A small plasma cleaner draws air through a valve that stands upright on its source. This part joins the two. Heights count up from the top of a round lip on the source.

- **Lip:** 304L stainless, 19.5 mm outside, 17.5 mm bore. This joint is never opened.
- **Valve:** KF16 joint to ISO 2861, sealing face at 28.55 mm. A clamp and a centring ring with a 17 mm lip go there.
- **Guard:** with the valve off, a sheet guard slides past horizontally. Its two edges leave 21 mm between them and reach up to 23 mm.
- **Load:** the valve weighs about 0.52 kg, with its centre of mass about 90 mm up. Knocks of three times its weight make 15 N.
- **Surroundings:** vacuum inside, room air outside. The whole source may leak less than 1e-8 mbar l/s. No grease or loose metal.
- **Number:** 300 a year.

The lower joint is never opened, so I weld it instead of adding another seal that could leak. The port is turned from 304L, the same steel as the lip.

Over its last 4 mm the bore opens from 16 to 17.5 mm. That leaves a 1 mm wall, equal to the lip's, so both edges melt evenly and the weld can go right through. No crevice is left inside to hold gas.

This thin end is also the weakest section. The knock gives 15 N × 90 mm = 1.35 N m, and on a section modulus of 256 mm³ that is about 5 MPa. 304L yields at about 170 MPa.

The upper end follows KF16: 30 mm across, a 3 mm rim, a back at 15° and a recess of 17.2 × 2.5 mm. The 19.5 mm neck leaves 0.75 mm to each edge of the guard, and the flange's back clears their tops by 1.3 mm.

The model, in OpenSCAD:

```openscad
// Gas port, drawn upside down: z = 0 is the KF16 sealing face, and the end that is welded to the lip lies at z = PORT_L.

$fn = 96;

AXIS_Z = 45;  // height of the source's axis; it cancels out of PORT_L
GAS_JOINT_Z = AXIS_Z + 51;  // middle of the KF16 centring ring
FINE_EDGE = 0.2;
KF16_D = 30;
KF16_NECK = 19.5;
KF16_RECESS = 17.2;
KF_RIM = 3;
KF_TAPER = 15;
KF_RECESS_DEEP = 2.5;
KF_BLEND = 0.8;  // from the flange's back into its neck
KF_WEB = 3.9;
LIP_TOP = 20.5;
LIP_BORE = KF16_NECK - 2;  // both sides of the weld have a wall of 1
LIP_L = 4;
PORT_BORE = 16;
PORT_L = GAS_JOINT_Z - KF_WEB / 2 - AXIS_Z - LIP_TOP;

// How thick a KF flange is at diameter d.
function kf_back(flange, d) = KF_RIM + (flange - d) / 2 * tan(KF_TAPER);

// The arc from the flange's back into its neck, as points (r, z).
function kf_blend(flange, neck, blend, steps = 16) =
    let (sweep = 90 - KF_TAPER,
         r = neck / 2 + blend,
         z = kf_back(flange, neck) + blend * tan(sweep / 2))
    [for (i = [0 : steps])
        let (a = 180 + sweep * (1 - i / steps))
        [r + blend * cos(a), z + blend * sin(a)]];

// A KF flange with its face on z = 0, from the floor of the recess round to the neck.
function kf_outline(flange, recess, neck, blend = KF_BLEND) =
    let (inside = recess / 2, outside = flange / 2)
    concat(
        [[inside, KF_RECESS_DEEP], [inside, FINE_EDGE], [inside + FINE_EDGE, 0],
         [outside - FINE_EDGE, 0], [outside, FINE_EDGE], [outside, KF_RIM]],
        kf_blend(flange, neck, blend));

r = KF16_NECK / 2;
lip = PORT_L - LIP_L;

module port() {
    rotate_extrude()
        polygon(concat(
            kf_outline(KF16_D, KF16_RECESS, KF16_NECK),  // KF16
            [[r, PORT_L], [LIP_BORE / 2, PORT_L], [LIP_BORE / 2, lip],
             [PORT_BORE / 2, lip - (LIP_BORE - PORT_BORE)],
             [PORT_BORE / 2, KF_RECESS_DEEP]]));
}

port();
```
